- Links a finger wheel to the blade of a block plane: as the wheel rises, the blade goes forward.
- Datum: the pivot, a 3 mm pin across a 2.8 mm slit in cast iron; x toward the toe, z up.
- Blade: its underside is 10 mm from the pivot and rises toward the heel at 21°. It has cross grooves 1.5 mm wide, 1.2 mm deep and 12 mm long.
- Wheel: axis at x = -28.5, 21.5 mm across, 5 mm thick, with a 9 mm hub below. Its mid-plane moves from z = -1.9 to 6.6.
- That travel should move the blade 4 mm, and the top end must be stopped in the slit, whose floor is an arc of 20 mm radius about x = -5.5, z = 11.1.
- The blade resists with up to 180 N.
- Hidden, oiled now and then. 20,000 a year.

A flat bell crank fits the slit, so I blank it from 2.5 mm sheet, which leaves 0.3 mm in the slit. The jaw takes the wheel 21 mm behind the pin and the tooth works at 10 mm, a ratio of 0.48, so 8.5 mm becomes about 4 mm.

The tooth is 1.2 mm thick in the 1.5 mm groove, so it can tilt through the stroke. It stands 1 mm into the groove and stays off its floor, which lets the blade lie on its bed. At half the sheet's thickness it is too narrow to punch, so it is milled, with 1.5 mm root radii. At 180 N its root sees about 240 MPa. The steel is 16MnCr5, with the tooth case hardened against wear.

The jaw has round noses 5.35 mm apart and runs as blanked. A toe at the front meets the slit's floor and ends the feed.

CAD program (OpenSCAD, mm):

```openscad
/*
Depth rocker, drawn flat with its pin at the origin: x toward the toe, y up (the brief's z).
POST_X, WHEEL_Z and BED are measured from where the blade's bed meets the plane's sole.
*/

$fn = 96;

POST_X = -103;
BED_ANGLE = 21;
BED = [[-cos(BED_ANGLE), sin(BED_ANGLE)], [sin(BED_ANGLE), cos(BED_ANGLE)]];  // [x, z] directions: up along the bed, and square to it
WHEEL_D = 21.5;
WHEEL_T = 5;
WHEEL_Z = 16;
ROCKER_S = 76;
ROCKER_ARM = 10;
ROCKER_T = 2.5;
HUB_R = 4.3;
AXLE_D = 3;
AXLE_PLAY = 0.1;
TOOTH_W = 1.2;
TOOTH_H = 1;
TOOTH_NECK = 0.35;
TOOTH_R = 0.55;
TOOTH_ROOT = 1.5;
JAW_AT = 7.5;
JAW_R = 1.5;
JAW_PLAY = 0.35;
ROCKER_TOE = [10.35, 5.8];  // its stop
ROCKER_POSE = 5;  // how far it leans back from mid-stroke
ROCKER_AT = [ROCKER_S, -ROCKER_ARM] * BED;

// A point turned about the origin.
function turn(x, y, angle) =
    [x * cos(angle) - y * sin(angle), x * sin(angle) + y * cos(angle)];

function unit(v) = v / norm(v);

// The arc of radius r that rounds corner p between its neighbours a and b.
function rounded(a, p, b, r) =
    let (
        u = unit(a - p),
        v = unit(b - p),
        half = acos(u * v) / 2,
        centre = p + unit(u + v) * r / sin(half),
        from = p + u * r / tan(half) - centre,
        start = atan2(from.y, from.x),
        sweep = (u.x * v.y - u.y * v.x > 0 ? -1 : 1) * (180 - 2 * half),
        steps = max(2, ceil($fn * abs(sweep) / 360))
    )
    [for (i = [0:steps])
        let (angle = start + sweep * i / steps)
        centre + r * [cos(angle), sin(angle)]];

// A polygon from corners [x, y, r], rounded by the radius each one names.
module outline(corners) {
    n = len(corners);
    points = [for (c = corners) [c.x, c.y]];
    polygon([for (i = [0:n - 1])
        each rounded(points[(i + n - 1) % n], points[i], points[(i + 1) % n], corners[i].z)]);
}

// A bell crank about its pin, at mid-stroke: the tooth points at the iron, the jaw spans the wheel's rim, and the toe ends the feed on the slit's floor.
module rocker_blank() {
    jaw = turn(POST_X + JAW_AT - ROCKER_AT[0], WHEEL_Z + WHEEL_T / 2 - ROCKER_AT[1], -ROCKER_POSE);
    x = jaw.x;
    y = jaw.y;
    gap = (WHEEL_T + JAW_PLAY) / 2;
    back = x + WHEEL_D / 2 - JAW_AT + 1.7;
    apex = JAW_R / cos(30) - JAW_R;
    tip = ROCKER_ARM + TOOTH_H;
    neck = ROCKER_ARM - TOOTH_NECK;
    prong = [
        [back, gap + 2 * tan(30) - apex, 1],
        [x + 2, gap + 2 * tan(30) - apex, 1],
        [x, gap - apex, JAW_R],
        [x - 2, gap + 2 * tan(30) - apex, 1],
        [x - 2, gap + 3.5, 1.5],
        [back + 3.5, gap + 3.5, 3],
        [back + 7.5, 3.5, 3]
    ];
    nose = [
        [-3.5, HUB_R, 2],
        [-TOOTH_W / 2, neck, TOOTH_ROOT],
        [-TOOTH_W / 2, tip, TOOTH_R],
        [TOOTH_W / 2, tip, TOOTH_R],
        [TOOTH_W / 2, neck, TOOTH_ROOT],
        [3, 6.3, 1.5],
        [ROCKER_TOE.x, ROCKER_TOE.y, 1.3]
    ];
    outline(concat(
        [for (p = prong) [p.x, y + p.y, p.z]],
        [for (p = nose) concat(turn(p.x, p.y, -BED_ANGLE), [p.z])],
        [[2.5, -HUB_R - 0.5, 4]],
        [for (i = [len(prong) - 1:-1:0]) [prong[i].x, y - prong[i].y, prong[i].z]]
    ));
}

module rocker() {
    linear_extrude(height = ROCKER_T)
        difference() {
            rocker_blank();
            circle(d = AXLE_D + AXLE_PLAY);
        }
}

rocker();
```
